- Carries a motor's turning from behind a robot's elbow to a shaft in its wrist.
- Datum: the wrist shaft's end, x = 0, rearward positive.
- The shaft ends in an involute spline: 38 teeth, module 1, 25° pressure angle, 39.8 over the teeth, 25 long. The fitter can't see it when the two are joined.
- Belt pulley, 26 wide, from x = 546 to 572, keyed.
- Ball bearing 45 × 75 × 16, from x = 575 to 591. It must not be pulled out of its seat when things warm up.
- Another tube turns outside it, with a bore of 55, as far back as x = 539. A third, of 32 diameter, turns inside.
- 55 Nm at peak, reversing; 3,400 rpm.
- 1,500 a year.

Room settles the section: 50 outside and 36 inside leave 2.5 and 2 mm to the neighbouring tubes. Torque hardly matters. At the groove behind the spline, 55 Nm gives about 4 MPa. Whirling matters more: over 595 mm between its supports this section first whirls near 21,000 rpm, far above 3,400.

It is turned from 42CrMo4, which lets the spline be hardened against wear from reversing. The seats step down toward the rear, 50, 48 and 45 mm, so pulley and bearing slide on from that end. The pulley seat is 0.06 mm oversize for a shrink fit over its key. The step in front of the bearing is too low to hold it: less its chamfer it is 0.9 mm high, and the corner of the bearing's ring takes 1 mm, so the ring would find no face to stand square against. A steel ring, 48.2 inside, 51 outside and 3 thick, therefore goes between pulley and bearing; it is a piece of its own, and is asked of the arm's designer. The step ends 0.5 mm short of the bearing, so that only the steel ring bears on it.

The socket's mouth is a 4 mm cone that has to find the shaft blind. The tube can lie 2.5 mm low in the outer one. A mouth 41.8 wide, over a shaft chamfered to 38.2, would forgive only 1.8 mm, and the tube could butt on the shaft's end; the cone opens to 44 and forgives 2.9. Its depth takes nothing from the teeth in mesh. Behind the teeth a 6 mm groove gives the cutter room. The socket's floor stands 2 mm from the shaft's end: enough for warm growth, and too little for the tube to slide out of its bearing's seat. The teeth overlap by 21 mm.

CAD program (CadQuery, mm):

```python
"""A5 drive tube. z runs rearward along its axis; the wrist shaft's end, the brief's x = 0, lies at z = -314."""

import math
import cadquery as cq

LEAD = 0.8  # lead-in chamfer
TUBE_FIT = 0.06
SEAT = 0.012  # of a bearing on its journal, m5


def polar(r, angle):
    return r * math.cos(math.radians(angle)), r * math.sin(math.radians(angle))


TAIL_X = 265
SPLINE_SIZE, SPLINE_MODULE, SPLINE_TEETH = 39.8, 1, 38  # involute, centred on its flanks; size: over the shaft's teeth
A5_SHAFT_END = -314
SPLINE_LONG = 25
SPLINE_ANGLE = 25
FUNNEL = 3  # the tube's length in front of its 25 of teeth
CONE = (44, 4)  # the socket's mouth, which finds the shaft though the tube lies 2.5 low: diameter and depth, the last 1 in the teeth
CHIP_ROOM = 6
A5_TUBE_PLAY = 2  # from the A5 shaft's end to the floor of its socket, which keeps the tube's bearing in its seat
A5_SOCKET_END = A5_SHAFT_END + A5_TUBE_PLAY - CHIP_ROOM
A5_TUBE = (A5_SOCKET_END - SPLINE_LONG - FUNNEL, 278)
A5_TUBE_D = (50, 36)
A5_PULLEY_X = 232
A5_HUB_D = 48
BEARING_BORE, BEARING_WIDE = 45, 16  # 6009-2RS
PULLEY_WIDE = 26
KEY = (8, 4, 2)  # width, height, depth in the shaft
KEY_LONG = 18


def spin(profile):
    """Revolves a profile of (radius, z) about the tube's axis."""
    return cq.Workplane("XZ").polyline(profile).close().revolve(360, (0, 0, 0), (0, 1, 0))


def stepped(steps, start=0.0, lead=LEAD):
    """The outside of a shaft as (radius, z): steps are (diameter, up to z), with a lead-in wherever the diameter changes."""
    points, z = [], start
    for k, (d, to) in enumerate(steps):
        r, before, after = d / 2, steps[k - 1][0] if k else 0, steps[k + 1][0] if k + 1 < len(steps) else 0
        cut = lambda other: (d - other) / 2 if d - other < 2 * lead else min(lead, round((d - other) / 5, 1))
        points += [(r - cut(before), z), (r, z + cut(before))] if before < d else [(r, z)]
        points += [(r, to - cut(after)), (r - cut(after), to)] if after < d else [(r, to)]
        z = to
    return [p for k, p in enumerate(points) if not k or math.dist(p, points[k - 1]) > 1e-6]


def hollowed(steps, start=0.0, lead=LEAD):
    """The bore of a sleeve as (radius, z), from its far end back, with a lead-in at each mouth."""
    points, z = [], start
    for d, to in steps:
        points += [(d / 2, z), (d / 2, to)]
        z = to
    (r0, z0), (r1, z1) = points[0], points[-1]
    return [(r0 + lead, z0), (r0, z0 + lead), *points[1:-1], (r1, z1 - lead), (r1 + lead, z1)][::-1]


def key_seat(d, z, long=KEY_LONG):
    """A closed seat for a round-ended key, on the +x side of a shaft; this tube's is a low one, 8 x 4."""
    wide, high, deep = KEY
    plane = cq.Plane(origin=(d / 2 - deep, 0, z), xDir=(0, 0, 1), normal=(1, 0, 0))
    return cq.Workplane(plane).slot2D(long, wide).extrude(high + 2)


# the diameters of the shaft's roots, of the socket's bore and of the socket's roots
ROOT_D, INSIDE_D, OUTSIDE_D = (SPLINE_SIZE + share * SPLINE_MODULE for share in (-4.5, -3, 0.4))
SPLINE_SHIFT = (SPLINE_SIZE - SPLINE_MODULE * (SPLINE_TEETH + 2)) / (2 * SPLINE_MODULE)


def involute(r):
    base_r = SPLINE_MODULE * SPLINE_TEETH / 2 * math.cos(math.radians(SPLINE_ANGLE))
    a = math.acos(min(base_r / r, 1))
    return math.tan(a) - a


def flank(k, side):
    """Three points up one side of a tooth, from the shaft's roots to the socket's."""
    pitch_r = SPLINE_MODULE * SPLINE_TEETH / 2
    thick = SPLINE_MODULE * (math.pi / 2 + 2 * SPLINE_SHIFT * math.tan(math.radians(SPLINE_ANGLE)))
    middle = 360 * (k + 0.5) / SPLINE_TEETH
    return [
        polar(r, middle + side * math.degrees(thick / (2 * pitch_r) + involute(pitch_r) - involute(r)))
        for r in (ROOT_D / 2, (ROOT_D + OUTSIDE_D) / 4, OUTSIDE_D / 2)
    ]


def spline_teeth(start, end):
    """The involute teeth of a shaft, drawn out to the socket's roots, with a gap on +x."""
    teeth = cq.Workplane("XY", origin=(0, 0, start)).moveTo(*flank(0, -1)[0])
    for k in range(SPLINE_TEETH):
        (root, middle, tip), (next_root, next_middle, next_tip) = flank(k, -1), flank(k, 1)
        if k:
            teeth = teeth.lineTo(*root)
        teeth = teeth.threePointArc(middle, tip).lineTo(*next_tip).threePointArc(next_middle, next_root)
    return teeth.close().extrude(end - start)


A5_BEARING_SUNK = 12
A5_BEARING_X = TAIL_X + A5_BEARING_SUNK - BEARING_WIDE
STEP_SHORT = 0.5  # from the pulley seat's end to the bearing, which stands against a loose ring, 48.2 x 51 x 3
A5_TUBE_STEPS = [(A5_TUBE_D[0], A5_PULLEY_X), (A5_HUB_D + TUBE_FIT, A5_BEARING_X - STEP_SHORT), (BEARING_BORE + SEAT, A5_TUBE[1])]
A5_TUBE_BORES = [
    (INSIDE_D, A5_SOCKET_END),
    (SPLINE_SIZE + 1, A5_SOCKET_END + CHIP_ROOM),
    (INSIDE_D, A5_SOCKET_END + CHIP_ROOM + 1),
    (A5_TUBE_D[1], A5_TUBE[1]),
]

start = A5_TUBE[0]
tube = spin([*stepped(A5_TUBE_STEPS, start), *hollowed(A5_TUBE_BORES, start, LEAD / 2)])
mouth = spin([(0, start), (CONE[0] / 2, start), (INSIDE_D / 2, start + CONE[1]), (0, start + CONE[1])])

result = (
    tube
    .cut(key_seat(A5_HUB_D, A5_PULLEY_X + PULLEY_WIDE / 2))
    .cut(mouth)
    .cut(spline_teeth(start, A5_SOCKET_END))
)
```
